- Closes the wide mouth of a 10 L carboy; loosened by half a turn, it must let air in.
- All heights are from the neck's faced rim. Neck thread: 100 mm major, 5.08 mm pitch, from 4.5 to 19 mm below.
- Mouth: bore 86 mm, with a chamfer 0.7 mm wide and 1.2 mm deep. Rim 91 mm outside.
- A collar of 106 mm lies 21 mm below the rim; the cap must not land on it.
- Carrying handle: legs 74 mm from the axis; the cap's top may stand at most 10 mm above the rim, to leave room for the hand.
- Tight when the vessel is tipped, after closing by wet hand with 6 N m or less.
- Touches the contents; washed, and steamed at 121 °C while off its thread. Nothing on it may get lost in washing.
- 20,000 a year.

A loose gasket could get lost, so the cap seals with its own material. A ring under the ceiling, 0.7 mm thick at its free edge and coned at 15 degrees, wedges into the foot of the mouth's chamfer. It bites 0.2 mm a side, which takes 0.75 mm of travel, or 53 degrees of turn. With the ring home, 1.5 mm stays free between ceiling and rim, so the ring seats first and has travel left for creep.

PP takes the steam and is flexible enough for the ring. The cap is injection moulded on a core that unscrews, which leaves no seam across the ring.

It is 110 mm across and 23 mm high. The top is 3 mm thick and ends 4.5 mm above the rim. For wet hands the skirt has 144 V grooves, 1 mm deep, which start at its open edge. They run along the pull and lean in with the draft. The gate sits in a shallow dimple, so its stub does not stand proud.

The part in CadQuery (millimetres):

```python
"""Cap, top up. Z runs up from the skirt's open edge, which lies 18.5 mm below the neck's rim when the ring is home."""

from math import radians, tan
import cadquery as cq

NECK_D = 100
MOUTH_D, MOUTH_LEAD, MOUTH_ANGLE = 86, 0.7, 60  # faced, bored and chamfered after blowing
CAP_D, CAP_H, CAP_TOP, CAP_EDGE, CAP_FLUTES = 110, 23, 3, 4, 144
DIMPLE_R, DIMPLE_H = 25, 0.4
RING_H, RING_T, RING_ANGLE, RING_BITE = 5, 0.7, 15, 0.2  # conical seal ring, as wedged by the closing torque
RIM_GAP, CAP_LEAD = 1.5, 1  # the ring seats with this much travel left over the rim, under the skirt and in the thread
DRAFT = tan(radians(1))


def turned(points):
    """A solid of revolution about Z through points (radius, height); a third number rounds that corner."""
    corners = [point[:2] for point in points]
    profile = cq.Sketch().polygon(corners + corners[:1])
    for x, y, radius in (point for point in points if len(point) == 3):
        profile = profile.reset().vertices(cq.selectors.NearestToPointSelector((x, y, 0))).fillet(radius)
    return cq.Workplane("XZ").placeSketch(profile.reset()).revolve(360, (0, 0, 0), (0, 1, 0))


def flutes(radius, length, count, depth):
    """V grooves that rise from the foot of a grip, leaning in with its draft."""
    vee = cq.Wire.makePolygon(
        [
            cq.Vector(radius - depth, 0, 0),
            cq.Vector(radius + depth, -1.8 * depth, 0),
            cq.Vector(radius + depth, 1.8 * depth, 0),
        ],
        close=True,
    )
    groove = cq.Solid.extrudeLinear(cq.Face.makeFromWires(vee), cq.Vector(-1.5 * DRAFT * length, 0, length))
    return [groove.rotate(cq.Vector(0, 0, 0), cq.Vector(0, 0, 1), 360 * k / count) for k in range(count)]


def cap_bore():
    """The inside of the cap, round the ring that wedges into the mouth at the foot of its chamfer."""
    r, ceiling, slope = NECK_D / 2, CAP_H - CAP_TOP, tan(radians(RING_ANGLE))
    root = MOUTH_D / 2 + RING_BITE + MOUTH_LEAD / tan(radians(MOUTH_ANGLE / 2)) * slope
    tip = root - (RING_H - RIM_GAP) * slope
    return turned([(0, 0), (r + CAP_LEAD, 0), (r, CAP_LEAD), (r, ceiling, 1), (root + 0.05, ceiling, 0.6), (root, ceiling - RIM_GAP), (tip, ceiling - RING_H),
                   (tip - RING_T, ceiling - RING_H), (tip - RING_T - 0.1, ceiling, 0.6), (0, ceiling)])


blank = (
    cq.Workplane(obj=cq.Solid.makeCone(CAP_D / 2, CAP_D / 2 - DRAFT * CAP_H, CAP_H))
    .faces(">Z")
    .edges()
    .fillet(CAP_EDGE)
)
grip = blank.val().cut(*flutes(CAP_D / 2, CAP_H, CAP_FLUTES, 1))
dimple = cq.Workplane(origin=(0, 0, CAP_H - DIMPLE_H + DIMPLE_R)).sphere(DIMPLE_R)  # dimple for the gate

result = cq.Workplane(obj=grip).cut(dimple).cut(cap_bore())
```
